A folding propeller has to be fixed to a plain motor shaft, 5 mm in diameter, without a flat or a thread. This part grips the shaft and carries the propeller.

All positions are along the axis, from the front face of the motor's mount. The shaft ends at 12.5. A closing ring, 14 mm outside, occupies 2.7 to 10 and will be bored to suit your part. The propeller's hub has an 8 mm bore and occupies 10 to 18. An M6 locking nut with a nylon ring, ISO 7040 and up to 8 mm high, comes in front of it. Nothing that turns may touch the mount.

The motor gives up to 0.5 N m at 9,000 rpm, and the propeller pulls with 20 N. It has to run true, and it must come off in the field with a spanner. We need 200 a year.

A set screw would mark a plain shaft and push the propeller off centre. A slit cone grips all round instead, and the nut that holds the propeller also closes it.

The large end is 11 mm across and tapers to 7.95 mm over 7 mm. The nut draws this cone into the ring, which is bored to the same taper. With a friction of 0.15, about 510 N of pull holds 0.5 N m on the 5 mm shaft, which an M6 nut gives easily. A 0.6 mm slit, 9 mm long, runs past the cone so that both halves can close.

The cone lies at 12.3° to the axis, and a friction of 0.15 holds only what is under 8.5°. So it opens as the nut is loosened, and this part slides off the shaft together with ring, propeller and nut. With a large end of 9.6 mm it would lie at 6.7° and stay shut, and the ring would have to be levered off. The cone is greased and the bore kept dry, since bare aluminium on aluminium can grip harder.

The bore is 11.5 mm deep for 10.5 mm of shaft, so the shaft never bottoms. The 7.95 mm shank reaches 5.5 mm into the hub and centres it. A 4.6 mm relief ends the M6 thread inside the hub.

The part is 26 mm long. Its thread ends 10 mm ahead of the hub, the last 0.7 mm chamfered, and so passes right through the 8 mm nut. At 23 mm it would stop inside the nut and not fill the nylon ring, and the nut, which alone keeps the cone shut, could work loose.

The nylon drags on the thread and would turn this part and the shaft along with the nut. Two flats, 4 mm across, on the last 2 mm of the thread stand clear of the tightened nut, and a second spanner holds the part there. The nut hides them until it is within 2 mm of its seat. So it is first run on at the bench, through ring and propeller, with a 5 mm pin in the bore and the cone's large end in soft jaws. In the field half a turn opens the cone, and the nut stays on.

It is turned from 7075-T6, whose strength suits the thin slit walls. Outside and thread are cut in one chucking, the bore from the other end. For that the shank is held in a collet or in jaws bored in place, since the propeller runs only as true as bore and shank do.

The model, in OpenSCAD:

```openscad
// Collet. The nut draws its slit cone into the cone ring, which closes it on the motor's shaft.
//
// z runs forward from the cone's large end, which lies 2 mm ahead of the front face of the motor's mount.

$fn = 96;
eps = 0.01;

MOTOR_SHAFT = 5;
COLLET_HEAD = 11;  // makes the cone steep enough to open when the nut is loosened
COLLET_D = 8;
COLLET_L = 26;  // the thread passes right through the nut
COLLET_FLATS = [4, 2];  // width across and length; a spanner holds the part here while the nut is tightened or loosened
COLLET_CONE = 7;
COLLET_SHANK = 13.5;
COLLET_BORE_L = 11.5;
COLLET_THREAD = 6;
COLLET_RELIEF = [4.6, 2];
COLLET_SLIT = 0.6;
COLLET_SLIT_L = 9;

// Solid of revolution about z through [diameter, z].
module turned(profile) {
    rotate_extrude()
        polygon([for (p = profile) [p[0] / 2, p[1]]]);
}

function collet_outside() =
    let (relief = COLLET_SHANK + COLLET_RELIEF[1])
    [
        [COLLET_HEAD, 0],
        [COLLET_D - 0.05, COLLET_CONE],
        [COLLET_D - 0.05, COLLET_SHANK],
        [COLLET_RELIEF[0], COLLET_SHANK],
        [COLLET_RELIEF[0], relief],
        [COLLET_THREAD, relief],
        [COLLET_THREAD, COLLET_L - 0.7],
        [COLLET_THREAD - 1.4, COLLET_L]
    ];

module collet() {
    difference() {
        turned(concat(
            [[MOTOR_SHAFT, 0]],
            collet_outside(),
            [[0, COLLET_L], [0, COLLET_BORE_L], [MOTOR_SHAFT, COLLET_BORE_L]]
        ));

        translate([-COLLET_HEAD, -COLLET_SLIT / 2, -eps])
            cube([2 * COLLET_HEAD, COLLET_SLIT, COLLET_SLIT_L + eps]);

        for (side = [0, 1])
            mirror([side, 0, 0])
                translate([COLLET_FLATS[0] / 2, -COLLET_THREAD, COLLET_L - COLLET_FLATS[1]])
                    cube([COLLET_THREAD, 2 * COLLET_THREAD, COLLET_FLATS[1] + 1]);
    }
}

collet();
```
